One end of a drum motor hangs in the conveyor's bracket by this shaft, which never turns. Zero is the end face of the drum's shell; outward is positive.

- Bracket: 20 mm slot, from 24 to 44 mm.
- Gear casting: bore 25 mm with an 8 mm keyway, from -54 inward to -88 mm; key 8 x 7 x 28.
- Drum bearing, bore 30 mm, from -27 to -11 mm. Its inner ring slides on, and this end must locate the drum both ways.
- Hardened seal race, bore 26 mm, from -7 to 2 mm.
- A guard disc with an O-ring, 24.4 mm inside, is pushed over the outer end to a 25 mm seat between 2 and 9 mm.
- A pinion turns 33 mm off the axis: tip radius 14.25 mm from -53 to -33.5 mm, with a washer of radius 18 mm from -54 to -53 mm.
- Load 890 N at the bearing; 113 N m of torque, 225 N m in a jam.
- Fitters must see which way up it goes, for the gear wheels must dip in the oil. The casting's keyway then lies to the right, seen from the bracket.
- Hosed daily; 1,000 a year.

Everything slides on from one end or the other, so the diameters step down both ways from a 35 mm collar. The collar stops the bearing on its inner side and a circlip on its outer. It also clears the pinion's tips by 1.25 mm. The pinion's washer comes closer, to 15 mm from the axis, so the shaft is necked to 28 mm there.

I turn it from bright 304 bar and grind the seats. Turned round in a chuck, the shaft could run some 0.05 mm out, so the seats on both sides of the collar are ground between centres. Each end has a centre hole of 60 degrees, 5 mm across. The outer one cuts only the arrow's stem. The shank is 25.04 mm, a press in the casting, with a key seat 4 mm deep. The race's seat is 26.03 mm.

The square is 20 mm across flats, with its corners turned to 24.2 mm so that the disc's O-ring passes them. A 15 degree slope then lifts the O-ring onto the 25 mm seat. An arrow 0.3 mm deep in the end face shows the way up.

Running torque gives about 70 MPa in the square. A jam doubles that to 140, above annealed 304's yield in shear, about 120, so a square of annealed bar would stay twisted. I therefore order cold-drawn 304 with a proof stress of at least 350 MPa, about 200 in shear. Drawing hardens the skin most, so the bar needs testing at the depth of the square, and a batch that falls short of 350 there goes back. Drawn bar can also warp when it is milled, so the seats are ground after the square and the key seat are cut.

The part in OpenSCAD (millimetres):

```openscad
// Gear shaft, of cold-drawn 304 with a proof stress of at least 350 MPa at the depth of the square.

$fn = 96;
eps = 0.01;

PRESS = 0.04;
JOURNAL_PRESS = 0.01;
RACE_PRESS = 0.03;  // the seal races stay tight in frost, when the shafts shrink more than they do
EDGE = 0.5;
SHAFT_CLIP = [28.6, 1.6, 3.5];  // floor diameter, width, radial
BEARING_BORE = 30;
BEARING_W = 16;
BEARING_Z = -27;
RACE_BORE = 26;
RACE_L = 9;
DISC_Z = 2;
SHAFT_D = 25;
SHAFT_Z = 48;
SQUARE = 20;
SQUARE_L = 26;
// the disc's O-ring clears the square's corners, then rides up an ISO 3601-2 lead-in
CORNER_D = 24.2;
RAMP_ANGLE = 15;
// mounted with the arrow up, the wheels dip in the oil
ARROW_TIP = [0, 6];
ARROW_TAILS = [[-3, 2], [0, -6], [3, 2]];
ARROW_W = 1.5;
ARROW_DEPTH = 0.3;
// the seats are ground between 60 degree centres
CENTRE_D = 5;
CENTRE_PILOT_D = 2.5;
CENTRE_DEPTH = 5.5;
COLLAR_D = 35;
NECK_D = 28;
NECK_L = 4;
SHANK_L = 33;
SHAFT_KEY = [8, 7, 28, 4];  // width, height, length, depth
COVER_Z = -54;
SHANK_D = SHAFT_D + PRESS;
SHANK_EDGE = 1;
COLLAR_EDGE = 0.3;
BEARING_JOURNAL = BEARING_BORE - JOURNAL_PRESS;
JOURNAL_EDGE = 0.3;
BEARING_FACE = BEARING_Z + BEARING_W;
RACE_D = RACE_BORE + RACE_PRESS;
RACE_Z = DISC_Z - RACE_L;
RACE_EDGE = 1;
RAMP_L = (SHAFT_D - CORNER_D) / 2 / tan(RAMP_ANGLE);

// The turned outline as [radius, z] points.
GEAR_SHAFT_OUT = [
    [0, COVER_Z - SHANK_L],
    // shank
    [SHANK_D / 2 - SHANK_EDGE, COVER_Z - SHANK_L],
    [SHANK_D / 2, COVER_Z - SHANK_L + SHANK_EDGE],
    [SHANK_D / 2, COVER_Z],
    // neck
    [NECK_D / 2, COVER_Z],
    [NECK_D / 2, COVER_Z + NECK_L],
    // collar
    [COLLAR_D / 2 - COLLAR_EDGE, COVER_Z + NECK_L],
    [COLLAR_D / 2, COVER_Z + NECK_L + COLLAR_EDGE],
    [COLLAR_D / 2, BEARING_Z - COLLAR_EDGE],
    [COLLAR_D / 2 - COLLAR_EDGE, BEARING_Z],
    // bearing
    [BEARING_JOURNAL / 2, BEARING_Z],
    [BEARING_JOURNAL / 2, RACE_Z - JOURNAL_EDGE],
    [BEARING_JOURNAL / 2 - JOURNAL_EDGE, RACE_Z],
    // race
    [RACE_D / 2, RACE_Z],
    [RACE_D / 2, DISC_Z - EDGE - RACE_EDGE],
    // disc
    [SHAFT_D / 2, DISC_Z - EDGE],
    [SHAFT_D / 2, SHAFT_Z - SQUARE_L - RAMP_L],
    // square
    [CORNER_D / 2, SHAFT_Z - SQUARE_L],
    [CORNER_D / 2, SHAFT_Z - EDGE],
    [CORNER_D / 2 - EDGE, SHAFT_Z],
    [0, SHAFT_Z]
];


// The groove of a circlip that bears on the face at z from above.
module clip_groove(clip, face) {
    floor_d = clip[0];
    width = clip[1];
    radial = clip[2];
    translate([0, 0, face])
        rotate_extrude()
            translate([floor_d / 2, 0])
                square([radial, width]);
}

module key_seat(key, d, middle) {
    width = key[0];
    height = key[1];
    length = key[2];
    depth = key[3];
    translate([d / 2 - depth, 0, middle])
        rotate([90, 0, 90])
            linear_extrude(height)
                hull()
                    for (side = [-1, 1])
                        translate([0, side * (length - width) / 2])
                            circle(d = width);
}

// A centre hole in each end; its pilot keeps the grinder's point off the bottom.
module centre_holes() {
    cone_l = (CENTRE_D - CENTRE_PILOT_D) / 2 / tan(30);
    for (end = [[COVER_Z - SHANK_L, 0], [SHAFT_Z, 180]])
        translate([0, 0, end[0]])
            rotate([end[1], 0, 0])
                rotate_extrude()
                    polygon([
                        [0, -eps],
                        [CENTRE_D / 2 + eps * tan(30), -eps],
                        [CENTRE_PILOT_D / 2, cone_l],
                        [CENTRE_PILOT_D / 2, CENTRE_DEPTH],
                        [0, CENTRE_DEPTH]
                    ]);
}

// The waste around the square, with the flats' top edges chamfered.
module square_end() {
    for (a = [0 : 90 : 270])
        rotate(a)
            rotate([90, 0, 0])
                linear_extrude(2 * SHAFT_D, center = true)
                    polygon([
                        [SQUARE / 2, SHAFT_Z - SQUARE_L],
                        [SHAFT_D, SHAFT_Z - SQUARE_L],
                        [SHAFT_D, SHAFT_Z + eps],
                        [SQUARE / 2 - EDGE - eps, SHAFT_Z + eps],
                        [SQUARE / 2, SHAFT_Z - EDGE]
                    ]);
}

module arrow() {
    translate([0, 0, SHAFT_Z - ARROW_DEPTH])
        linear_extrude(ARROW_DEPTH + eps)
            for (tail = ARROW_TAILS)
                hull()
                    for (end = [ARROW_TIP, tail])
                        translate(end)
                            circle(d = ARROW_W);
}


difference() {
    rotate_extrude()
        polygon(GEAR_SHAFT_OUT);
    square_end();
    key_seat(SHAFT_KEY, SHAFT_D, COVER_Z - SHANK_L / 2);
    clip_groove(SHAFT_CLIP, BEARING_FACE);
    arrow();
    centre_holes();
}
```
